A booth is lifted by four M10 eye bolts on its roof, each pulling with 850 N, but the roof there is a hollow box whose thin lid can't take the pull. This part leads it down to the cabinet below: it stands on the box's floor and reaches the lid's underside 112.6 mm higher. From above, the eye bolt's collar, 25 in diameter, bears on the lid and its thread reaches 16 into the part; from below, an M10 bolt reaches 13 in. It stays in a dry, closed space at 5 to 40 °C, and 1200 are needed a year.

The pull must go from eye to cabinet without loading the lid. A solid post with a thread in each end does it in one piece. It is sawn from 25 mm bright bar in stainless 304, then faced, drilled and tapped on a lathe, so its outside needs no cutting.

- **Length:** 112.6 mm fills the box exactly. The eye then clamps the lid on the post. A shorter post would let the collar dent the lid, and a longer one would hold the lid off its seat.
- **Diameter:** 25 mm matches the eye's collar, which so has metal under nearly its whole face. Strength would allow far less: beside the thread, 850 / 412 mm² is 2 MPa.
- **Threads:** M10, 22 mm deep in 27 mm holes. The eye uses 16 mm and the bolt 13, so neither can bottom before it clamps. About 59 mm of solid bar stays between the holes.

Both ends are alike, with a 0.5 mm chamfer, so the post can't be fitted upside down.

The model, in OpenSCAD:

```openscad
// Lifting post.

$fn = 96;

SHEET = 1.2;
EDGE = 0.5;  // chamfer on turned pieces
ROOF_H = 115;
PITCH = 1.5;  // M10
POST_D = 25;
POST_L = ROOF_H - 2 * SHEET;
POST_THREAD = 22;
POST_PILOT = 27;
POST_ENDS = [0, POST_L];

// Holes of diameter d that go reach deep into both ends of the post
module pierce(d, reach) {
    for (z = POST_ENDS)
        translate([0, 0, z])
            cylinder(d = d, h = 2 * reach, center = true);
}

// Upright disc with both rims chamfered
module disc(d, h, edge) {
    rotate_extrude()
        polygon([
            [0, 0],
            [d / 2 - edge, 0],
            [d / 2, edge],
            [d / 2, h - edge],
            [d / 2 - edge, h],
            [0, h]
        ]);
}

module post() {
    difference() {
        disc(POST_D, POST_L, EDGE);
        pierce(10, POST_THREAD);
        pierce(10 - PITCH, POST_PILOT);
    }
}

post();
```
